Behind a rover's mast, a carbon tube 30 mm across, this part carries a radio and the emergency stop button. Positions are from the mast's axis, x to the rover's left and y to the rear; heights are above the ground. The radio weighs 280 g and is 140 mm tall, centred at height 790 and x = 20. Its front face lies at y = 34 and has M4 threads at x = 30, heights 748 and 832. The button needs a 16 mm hole at x = 10, y = 50 in a level face at height 877, reaches 14 mm below that face, and may be struck with 150 N downward. A packing block, bonded to the mast between heights 802 and 842, offers a face at y = 22. The tube must not be drilled. It stands in sun, rain and dust, and only one is needed a year.

Saddle, plate, post and roof face four ways, so I print them as one piece in sintered PA12 instead of joining sheet parts.

The strike rules the sizes. The button stands 16 mm beyond the post, so the roof's root takes 150 × 16 = 2,400 Nmm. At 28 mm wide and 6 mm thick that is 14 MPa, about a third of what PA12 bears. The post below is 28 × 12 mm. The strike tips its top away from the mast, so merely resting against the packing block would not help: the post is glued to the block, which then steadies it.

The foot is a saddle 50 mm tall, hollowed to the mast with 0.1 mm on the diameter for glue. It bonds over some 1,600 mm², so the strike shears the glue with only 0.1 MPa. The overhang also tries to peel it, and glue is poor at that. Two slots, 36 mm apart, therefore take steel ties round mast and saddle.

A 5 mm plate carries the radio on its two M4 screws. The roof's height leaves the radio's top clear of the button's body.

The model, in FreeCAD:

```python
"""Radio bracket. Its saddle is bonded to the back of the mast and strapped to it through two slots; its plate carries the radio, its post and roof the stop button."""

import math
import FreeCAD as App
import Part
from FreeCAD import Vector

CLEAR = {2: 2.4, 2.5: 2.9, 3: 3.4, 4: 4.5, 5: 5.5, 6: 6.6, 8: 8.2}
BOND = 0.1
MAST_TUBE = (30, 26)
RADIO = (66, 34, 140)
RADIO_AT = (20, 51, 790)
RADIO_SCREW_Z = (748, 832)
SADDLE_Z, SADDLE_H, STOP_AT, STOP_ROOF = 764, 50, (10, 50, 877), 6
STOP_POST = (28, 12)
SADDLE_SLOTS = 36
BRACKET_SLOT = ((25, 33), (790, 824))
MAST_BAND, MAST_BAND_Y = (4.6, 0.4), 22  # width and thickness; where it passes through the saddle
Y, Z = Vector(0, 1, 0), Vector(0, 0, 1)


def block(xs, ys, zs):
    return Part.makeBox(xs[1] - xs[0], ys[1] - ys[0], zs[1] - zs[0], Vector(xs[0], ys[0], zs[0]))


def both(size, middle=0):
    return middle - size / 2, middle + size / 2


def rounded(box, r, axis):
    """A block with its four edges along an axis rounded."""
    def along(edge):
        a, b = [v.Point for v in edge.Vertexes]
        return abs((b - a).dot(axis)) > 0.99 * edge.Length

    return box.makeFillet(r, [e for e in box.Edges if along(e)])


RADIO_BACK = RADIO_AT[1] - RADIO[1] / 2


def band_slot(z):
    """The room for a band round the back of the saddle, with rounded corners for it to bend over."""
    r, bend = MAST_TUBE[0] / 2, 3
    low, high = both(MAST_BAND[0] + 0.6, z)
    side, back = r - bend, MAST_BAND_Y - bend
    diagonal = bend * math.sqrt(0.5)
    outside = Part.makePolygon([
        Vector(-r, back, low),
        Vector(-r, MAST_BAND_Y + 2, low),
        Vector(22, MAST_BAND_Y + 2, low),
        Vector(22, 0, low),
        Vector(r, 0, low),
        Vector(r, back, low),
    ])
    right = Part.Arc(Vector(r, back, low),
                     Vector(side + diagonal, back + diagonal, low),
                     Vector(side, MAST_BAND_Y, low))
    middle = Part.LineSegment(Vector(side, MAST_BAND_Y, low), Vector(-side, MAST_BAND_Y, low))
    left = Part.Arc(Vector(-side, MAST_BAND_Y, low),
                    Vector(-side - diagonal, back + diagonal, low),
                    Vector(-r, back, low))
    wire = Part.Wire(outside.Edges + [right.toShape(), middle.toShape(), left.toShape()])
    return Part.Face(wire).extrude(Vector(0, 0, high - low))


x, y, roof = STOP_AT
saddle = block((-15, 22), (7, RADIO_BACK), both(SADDLE_H, SADDLE_Z))
plate = block((x - 14, RADIO_AT[0] + 18), (RADIO_BACK - 5, RADIO_BACK), (SADDLE_Z - SADDLE_H / 2, RADIO_SCREW_Z[1] + 10))
post = block(both(STOP_POST[0], x), (RADIO_BACK - STOP_POST[1], RADIO_BACK), (SADDLE_Z, roof))
stop_roof = rounded(block(both(STOP_POST[0], x), (RADIO_BACK - 5, y + 14), (roof - STOP_ROOF, roof)), 2, Z)
part = saddle.multiFuse([plate, post, stop_roof]).removeSplitter()

for z in both(SADDLE_SLOTS, SADDLE_Z):
    part = part.cut(band_slot(z))
part = part.cut(rounded(block(BRACKET_SLOT[0], (RADIO_BACK - 5, RADIO_BACK), BRACKET_SLOT[1]), 2, Y))
part = part.cut(Part.makeCylinder((MAST_TUBE[0] + BOND) / 2, roof))
part = part.cut(Part.makeCylinder(16.3 / 2, STOP_ROOF, Vector(x, y, roof - STOP_ROOF)))
for z in RADIO_SCREW_Z:
    part = part.cut(Part.makeCylinder(CLEAR[4] / 2, 5, Vector(RADIO_AT[0] + 10, RADIO_BACK - 5, z), Y))

result = part.removeSplitter()
Part.show(result)
```
